- Slides and turns on a spindle; holds six clutch balls in, then frees them as it moves back.
- Datum: the spindle's shoulder, where the part rests. Forward is plus; mm.
- Spindle: journal 7.55 from -5.2 to 0, stem 10, head 13.2 from 6 to 13.4, flange 15.8 to 14.6.
- Balls: 4 across, centres at 10.8, 5.175 off the axis. Their slots let them roll back 0.95. Driving, they may move out 0.15 and push with 645 N each; freed, they need 0.45 or more. Free them after about 2.5 of travel, and hold them forward at rest.
- Snap ring for a 16 bore, groove 16.5 x 1.3, rear face at 17.9.
- Spring on the rear, at -5.5: 7.6 to 9 across, 10 N.
- Outside: M20 x 1 for a 6.3 long nut and a sleeve set over 5.
- Grease, dust; 100,000 a year.

The balls need a hard track, while the fine thread outside is better left tough. So I turn the cup from 16MnCr5 bar, case-harden only guide and track, and grind the track as one profile. The bores are cut in one chucking to keep them in line.

The track has three steps:
- A 14.65 mm land gives the balls their 0.15 mm.
- Behind it a 30 degree cone runs down to 13.5 mm and holds them forward at rest.
- Ahead, a 30 degree ramp starts 1.3 mm in front of the balls. With their 0.95 mm of roll its corner reaches them after 2.25 mm, and the R0.8 blend frees them shortly after. The 16 mm bore beyond gives them 0.82 mm.

The rear guide is 7.7 mm, a running fit with 0.15 mm of play that needs no grinding. The thread is 15.8 mm long and starts at a relief two pitches wide.

CAD program (FreeCAD, mm):

```python
"""Body. Heights (_Z) run forward from a point 41 behind the spindle's shoulder; the solid's origin is its rear end, 5.5 behind the shoulder."""

from math import radians, tan
import FreeCAD as App
import Part
from FreeCAD import Vector

EDGE = 0.3
TIP_Z, BIT_L = 73.8, 25
BIT_Z = TIP_Z - BIT_L
SHOULDER_Z = 41
ROOT_R = 0.5
FLANGE_Z = 54.4
FLANGE_H = 1.2
BALL_Z = BIT_Z + 3
BALL_D = 4
LOCK_D, RELEASE_D = 14.65, 16  # the balls can move out 0.15 in the first, 0.82 in the second
RAMP_Z, RAMP_ANGLE, RAMP_R = BALL_Z + 1.3, 30, 0.8
STROKE = 3.3
BODY_Z, BODY_D = 35.5, 19.5
THREAD_D = 20
BODY_TOP_Z, RELIEF_Z, RELIEF_W, RELIEF_D = 61.5, 43.7, 2, 18.5
GUIDE_D, CHAMBER_D = 7.7, 13.5
STOP_T = 1.2
STOP_GROOVE_D, STOP_GROOVE_W = 16.5, 1.3
FLANGE_TOP_Z = FLANGE_Z + FLANGE_H
RAMP_RUN = 1 / tan(radians(RAMP_ANGLE)) / 2  # length of ramp or cone over its step in diameter
RAMP_TOP_Z = RAMP_Z + (RELEASE_D - LOCK_D) * RAMP_RUN
LAND_Z = BALL_Z - BALL_D / 2 * tan(radians(RAMP_ANGLE / 2))  # a locked ball touches both land and cone
CONE_Z = LAND_Z - (LOCK_D - CHAMBER_D) * RAMP_RUN
STOP_Z = FLANGE_TOP_Z + STROKE
STOP_GROOVE_Z = STOP_Z + STOP_T - STOP_GROOVE_W


def half_section(*corners):
    """A closed profile to revolve, from (diameter, height) corners."""
    points = [Vector(d / 2, 0, z - BODY_Z) for d, z in corners]
    return Part.Face(Part.makePolygon(points + points[:1]))


def rim(shape, diameter, z):
    """The circular edge of this diameter at this height."""
    return [
        e for e in shape.Edges
        if isinstance(e.Curve, Part.Circle)
        and abs(e.Curve.Radius - diameter / 2) < 1e-4
        and abs(e.Curve.Center.z - (z - BODY_Z)) < 1e-4
    ]


lead = (THREAD_D - RELIEF_D) / 2
body = half_section(
    (GUIDE_D, BODY_Z), (BODY_D - 2 * EDGE, BODY_Z), (BODY_D, BODY_Z + EDGE), (BODY_D, RELIEF_Z),
    (RELIEF_D, RELIEF_Z), (RELIEF_D, RELIEF_Z + RELIEF_W), (THREAD_D, RELIEF_Z + RELIEF_W),
    (THREAD_D, BODY_TOP_Z - lead), (RELIEF_D, BODY_TOP_Z), (RELEASE_D + 2 * EDGE, BODY_TOP_Z), (RELEASE_D, BODY_TOP_Z - EDGE),
    (RELEASE_D, RAMP_TOP_Z), (LOCK_D, RAMP_Z), (LOCK_D, LAND_Z),  # release bore, ramp, locking land
    (CHAMBER_D, CONE_Z), (CHAMBER_D, SHOULDER_Z),  # cone and grease chamber
    (GUIDE_D + 2 * ROOT_R, SHOULDER_Z), (GUIDE_D, SHOULDER_Z - ROOT_R),
).revolve(Vector(0, 0, 0), Vector(0, 0, 1), 360)
body = body.makeFillet(RAMP_R, rim(body, LOCK_D, RAMP_Z))
body = body.makeFillet(ROOT_R, rim(body, CHAMBER_D, SHOULDER_Z))

stop_groove = Part.makeCylinder(STOP_GROOVE_D / 2, STOP_GROOVE_W, Vector(0, 0, STOP_GROOVE_Z - BODY_Z))

result = body.cut(stop_groove)
Part.show(result)
```
